Please design the cover that forms the front, top and upper rear edge of a bench hot plate's base.

Datum: front bottom edge, mid-width; y runs back, z up. Two end plates, outer faces 370 mm apart, fit inside it, flush with its ends, and are welded to it. The cover's outer line runs (y, z) 0,0 – 0,14 – 100,114 – 450,114, with a 38 mm radius at the upper front corner.

- On top, four M5 pillars at x ±100, y 199 and 351 each carry up to 120 N from a hot section. A 20 mm lead sleeve passes at 0, 275. A terminal block hangs beneath on M4 at x 83 and 123, y 243. M4 studs go at (120, 355), (-70, 330) and (65, 315).
- On the slope, centred 68 mm up from its lower corner: a 121 x 76 mm screen on M3 points at ±68, ±32, and a frame held from behind by 3 mm screws at ±80, ±36.
- At the rear, M4 nuts in the floor's upright wall at x 0 and ±140, z 102. The wall's outer face is at y 448.5.

Indoor air, isopropanol wiping. 500 a year.

The hood carries up to 120 N on each of four points, and shows on three sides. One folded sheet does both jobs with no seam across the front. I use 1.5 mm DC01, laser-cut and bent, because 500 a year doesn't pay for a press tool. It is painted after welding, since bare DC01 rusts.

The sheet follows the given line: a 14 mm lip, the 45° slope, the 38 mm shoulder, the top, and a 20 mm flange turned down at the rear. That flange laps the floor's upright wall and takes its three screws. The holes there are 5.5 mm for M4, to take up bending and welding errors.

The screen opening is 123 x 78, which leaves 1 mm round the glass. Screen and terminal block mount on clinched fasteners, in holes of 4.2 and 5.4 mm, because the sheet is too thin for good threads. The frame's holes are 3.8 mm. The pillars get 5.5 mm clearance holes, and the sleeve a 20.2 mm hole that leaves vapour little room to pass.

The part in FreeCAD (millimetres):

```python
"""Hood."""

import math

import FreeCAD as App
import Part
from FreeCAD import Vector

SHEET = 1.5
CLEAR = {3: 3.4, 4: 4.5, 5: 5.5}  # ISO 273 clearance holes
WIDE = {3: 3.8, 4: 5.5}  # holes that take up bending, welding or shrinkage
CLINCH = {3: 4.2, 4: 5.4, 5: 6.4}  # holes for clinch nuts and standoffs


def corners(x, y):
    return [(-x, -y), (x, -y), (-x, y), (x, y)]


def pair(pitch):
    return [(-pitch / 2, 0), (pitch / 2, 0)]


def moved(points, x, y):
    return [(px + x, py + y) for px, py in points]


BASE_W, BASE_H, LIP_H, SHOULDER_R = 370, 114, 14, 38
BASE_D = 450
SLOPE_RUN = BASE_H - LIP_H  # a slope of 45 degrees
FLANGE, FLANGE_HOLE = 20, 12
REAR_SCREWS = [(x, BASE_H - FLANGE_HOLE) for x in (-140, 0, 140)]
BEZEL_UP = 68
GLASS_W = 121
GLASS_L = 76
BEZEL_BOSSES, SCREEN_HOLES = corners(80, 36), corners(68, 32)
TRAY_Y = 275
POSTS = corners(100, 76)
SLEEVE_D = 20
HOOD_EARTHS = [(120, 355), (-70, 330)]
CLIP_AT = (65, 315)
BLOCK_AT, BLOCK_HOLES = (103, 243), pair(40)

# Frames on the outer faces of the sheet, with z pointing outwards
FACE_REAR = App.Rotation(Vector(0, 0, 1), 180) * App.Rotation(Vector(1, 0, 0), 90)
PANEL = App.Placement(
    Vector(0, 0, LIP_H), App.Rotation(Vector(1, 0, 0), 45)
) * App.Placement(Vector(0, BEZEL_UP, 0), App.Rotation())
TOP = App.Placement(Vector(0, 0, BASE_H), App.Rotation())
REAR = App.Placement(Vector(0, BASE_D, 0), FACE_REAR)


def bent(t, outside, radii):
    """Section of a bent sheet, from the corners of its outer face taken anticlockwise."""
    outer, inner = [], []
    for before, corner, after, r in zip(outside, outside[1:], outside[2:], radii):
        u = (before - corner).normalize()
        v = (after - corner).normalize()
        middle = (u + v).normalize()
        half = u.getAngle(v) / 2
        setback = r / math.tan(half)
        centre = corner + middle * (r / math.sin(half))
        bend = [corner + u * setback, centre - middle * r, corner + v * setback]
        outer += bend
        inner += [p + (centre - p) * (t / r) for p in bend]

    first, last = outside[0], outside[-1]
    inner = [first + inner[0] - outer[0]] + inner + [last + inner[-1] - outer[-1]]
    outer = [first] + outer + [last]
    inner.reverse()

    # Along the outer face, across the end, back along the inner face and across
    edges = []
    for line, following in ((outer, inner), (inner, outer)):
        for i in range(0, len(line) - 1, 3):
            edges.append(Part.LineSegment(line[i], line[i + 1]).toShape())
            if i + 3 < len(line):
                edges.append(Part.Arc(*line[i + 1 : i + 4]).toShape())
        edges.append(Part.LineSegment(line[-1], following[0]).toShape())
    return Part.Face(Part.Wire(edges))


def holes(frame, points, radius):
    """Cylinders that go through the sheet at points of a frame on its outer face."""
    return [
        Part.makeCylinder(radius, 3 * SHEET, Vector(x, y, -2 * SHEET)).transformed(
            frame.toMatrix()
        )
        for x, y in points
    ]


HOOD_LINE = [(BASE_D, BASE_H), (SLOPE_RUN, BASE_H), (0, LIP_H), (0, 0)]
HOOD_RADII = [2 * SHEET, SHOULDER_R, 2 * SHEET]

outside = [
    Vector(-BASE_W / 2, y, z) for y, z in [(BASE_D, BASE_H - FLANGE)] + HOOD_LINE
]
hood = bent(SHEET, outside, HOOD_RADII).extrude(Vector(BASE_W, 0, 0))

# Window for the glass
window_w, window_l = GLASS_W + 2, GLASS_L + 2
window = Part.makeBox(
    window_w, window_l, 3 * SHEET, Vector(-window_w / 2, -window_l / 2, -2 * SHEET)
)
upright = [e for e in window.Edges if e.BoundBox.ZLength > 2 * SHEET]
window = window.makeFillet(1, upright)

cuts = [window.transformed(PANEL.toMatrix())]
cuts += holes(PANEL, SCREEN_HOLES, CLINCH[3] / 2)
cuts += holes(PANEL, BEZEL_BOSSES, WIDE[3] / 2)
cuts += holes(TOP, [(0, TRAY_Y)], SLEEVE_D / 2 + 0.1)
cuts += holes(TOP, moved(POSTS, 0, TRAY_Y), CLEAR[5] / 2)
cuts += holes(TOP, moved(BLOCK_HOLES, *BLOCK_AT), CLINCH[4] / 2)
cuts += holes(TOP, HOOD_EARTHS + [CLIP_AT], 2)
cuts += holes(REAR, REAR_SCREWS, WIDE[4] / 2)

result = hood.cut(cuts)
Part.show(result)
```
